- Sits between a servo motor's housing and the lid of its terminal box. It must seal both joints, anchor two cables and carry earth to the lid. Datum: centre of the housing's flat seat; y along the motor, z up.
- Lid: flat rim 54 × 83 at z 5. Four M4 screws pass through at x ±22.5, y ±37.5.
- Housing: flat seat 51 × 81 round a wiring pocket 43 wide, from y -35 to 33.5. The M4 screws and the carrier's M3 screws thread into it. The head of its earth screw, 7 mm across, stands up to z 2.3 at x -16, y -12.
- Inside: a 43 × 70 opening in the lid, its corners cut off by 7.5 at 45°. A terminal carrier 42.4 mm wide rests at z 3 behind y -24.5, on two M3 screws at x ±17.5, y 0.
- Cables along y, axes at z 14: 12.2 mm at x -7.5, 8.8 mm at x 9.5, their screens folded back over the jackets. A bare aluminium saddle with one M3 screw at x 1.9, y -28.5 presses them down.
- Cable pull 100 N; screens earthed here.
- Must also fit turned half round. IP65.
- 10,000 a year.

Earthing asks for metal, and the grooves and cable bed for a casting: A380, with both joint faces milled and left bare.

- Each face has a seat 1.6 mm deep for a 2 mm rubber gasket, squeezed by a fifth. That leaves a 1.8 mm web between them in the 5 mm height.
- The gasket's path cuts its corners at 45°, to pass inside the M4 screws with about 1.5 mm of metal between.
- A ledge 1.5 mm wide at z 3 and two lugs carry the terminal carrier. Its screws hold the frame down too.
- At one end a deck closes the opening and carries the cable bed, with rounded troughs and two 0.5 mm teeth in each. The bed's top is 1.5 mm below the cable axes, so the saddle meets the cables before it meets the bed. It touches the folded screens and earths them through its screw.
- The saddle's M3 thread is 8.5 mm deep.
- The walls of the opening, of both gasket seats and of the two M3 holes in the lugs have 2° of draft, like the outside; without it they would drag on the die. Opening and seats narrow away from the face they open to, by 0.1 mm a side at most. That leaves 0.2 mm a side round the carrier and 0.4 mm beside the earth screw's head. The M3 holes keep 3.4 mm at the top and widen to 3.6 mm at the housing, since narrowing to 3.2 mm would leave their screws only 0.1 mm a side.
- The hole pattern is symmetrical, which allows the half turn.

CAD program (CadQuery, mm):

```python
"""Box frame. Its machined faces stay bare and carry the earth from the housing to the lid and the cable clamp."""

import cadquery as cq

LEAD_IN = 0.5
CAST_R = 1.5
M3_HOLE, M4_HOLE = 3.4, 4.5
BOX_W = 54
BOX_L = 83
BOX_R = 4
BOX_DRAFT = 2
FRAME_H = 5
LID_H = 22.5
BOX_SCREW_X, BOX_SCREW_Y = 22.5, 37.5
COLLAR_H = 27
PORT_Z = LID_H - COLLAR_H / 2
OPEN_W, OPEN_L, OPEN_CHAMFER = 43, 70, 7.5  # opening of the lid
GASKET_GROOVE_W = 3.9
GASKET_GROOVE_DEPTH = 1.6
LEDGE_W, LEDGE_H, CARRIER_SCREW_X, LUG_D = 1.5, 3, 17.5, 7
PORTS = ((-7.5, 14), (9.5, 10))  # place and diameter: power, feedback
CABLES = (12.2, 8.8)  # power and feedback; it takes 1 mm less or 0.8 more
CABLE_Z = FRAME_H + PORT_Z
BED_Y, BED_W, BED_T, BED_BOSS_D, DECK_END = -28.5, 31.4, 5.6, 7.6, -23.5
TOOTH_H, TOOTH_PITCH, SADDLE_TRAVEL = 0.5, 2.4, 1.5  # two teeth in each trough
SADDLE_SCREW_X = 1.9
SADDLE_TAPPED = 8.5
BED_TOP = CABLE_Z - SADDLE_TRAVEL
SIGNS = ((1, 1), (-1, 1), (-1, -1), (1, -1))
BOX_SCREWS = [(sx * BOX_SCREW_X, sy * BOX_SCREW_Y) for sx, sy in SIGNS]
CARRIER_SCREWS = [(-CARRIER_SCREW_X, 0), (CARRIER_SCREW_X, 0)]


def level(z):
    return cq.Workplane("XY", origin=(0, 0, z))


def opening_corners(grow=0):
    """The eight corners of the lid's opening, grown or shrunk all round."""
    x, y, cut = OPEN_W / 2 + grow, OPEN_L / 2 + grow, OPEN_CHAMFER + grow * (2 - 2 ** 0.5)
    return [(sx * u, sy * v) for sx, sy in SIGNS for u, v in [(x, y - cut), (x - cut, y)][::sx * sy]]


def opening_radius(grow=0):
    return BOX_R + grow


def opening(grow=0):
    corners = opening_corners(grow)
    return cq.Sketch().polygon([*corners, corners[0]]).vertices().fillet(opening_radius(grow)).reset()


def trough(x, d, z):
    """One cable's way through the clamp, at the height z, with two teeth round it."""
    root = d + 2 * TOOTH_H
    teeth = [(dia, tooth * TOOTH_PITCH / 2 + step) for tooth in (-1, 1) for dia, step in ((root, -0.7), (d, -0.2), (d, 0.2), (root, 0.7))]
    profile = [(dia / 2, y) for dia, y in [(0, -BED_T), (root, -BED_T), *teeth, (root, BED_T), (0, BED_T)]]
    return cq.Workplane("XY", origin=(x, BED_Y, z)).polyline(profile).close().revolve(360, (0, 0, 0), (0, 1, 0))


def jaw_outline():
    """The outline of the clamp's lower jaw, about the middle of the bed."""
    return (
        cq.Sketch()
        .rect(BED_W, BED_T)
        .vertices()
        .fillet(CAST_R + LEAD_IN)
        .reset()
        .push([(SADDLE_SCREW_X, 0)])
        .circle(BED_BOSS_D / 2)
        .reset()
        .clean()
    )


def frame_casting():
    outline = cq.Sketch().rect(BOX_W, BOX_L).vertices().fillet(BOX_R).reset()
    frame = level(FRAME_H).placeSketch(outline).extrude(-FRAME_H, taper=BOX_DRAFT)

    # the seats of the upper gasket and of the carrier
    frame = frame.cut(level(FRAME_H).placeSketch(opening(GASKET_GROOVE_W)).extrude(-GASKET_GROOVE_DEPTH, taper=BOX_DRAFT))
    frame = frame.cut(level(FRAME_H).placeSketch(opening()).extrude(LEDGE_H - FRAME_H, taper=BOX_DRAFT))

    # the way through, clear of the deck and the carrier's lugs
    window = (
        opening(-LEDGE_W)
        .push([(0, DECK_END - OPEN_L / 2)])
        .rect(OPEN_W, OPEN_L, mode="s")
        .reset()
        .push([(x + (LUG_D if x > 0 else -LUG_D) / 2, y) for x, y in CARRIER_SCREWS])
        .slot(LUG_D, LUG_D, mode="s")
        .reset()
    )
    frame = frame.cut(level(0).placeSketch(window).extrude(LEDGE_H, taper=BOX_DRAFT))

    # the lower gasket's seat; both its walls are drafted
    island = level(0).placeSketch(opening()).extrude(GASKET_GROOVE_DEPTH, taper=-BOX_DRAFT)
    seat = level(0).placeSketch(opening(GASKET_GROOVE_W)).extrude(GASKET_GROOVE_DEPTH, taper=BOX_DRAFT).cut(island)
    frame = frame.cut(seat)

    jaw = cq.Workplane("XY", origin=(0, BED_Y, LEDGE_H)).placeSketch(jaw_outline()).extrude(BED_TOP - LEDGE_H, taper=BOX_DRAFT)
    frame = frame.union(jaw)
    for (x, _), d in zip(PORTS, CABLES):
        frame = frame.cut(trough(x, d, CABLE_Z))

    frame = frame.cut(level(FRAME_H).pushPoints(BOX_SCREWS).circle(M4_HOLE / 2).extrude(-FRAME_H, taper=-BOX_DRAFT))
    return frame.cut(level(LEDGE_H).pushPoints(CARRIER_SCREWS).circle(M3_HOLE / 2).extrude(-LEDGE_H, taper=-BOX_DRAFT))


bed = cq.Workplane("XY", origin=(SADDLE_SCREW_X, BED_Y, BED_TOP))
result = (
    frame_casting()
    .cut(bed.circle(3 / 2).extrude(-SADDLE_TAPPED))
    .cut(bed.circle(2.5 / 2).extrude(-SADDLE_TAPPED - 1.5))
)
```
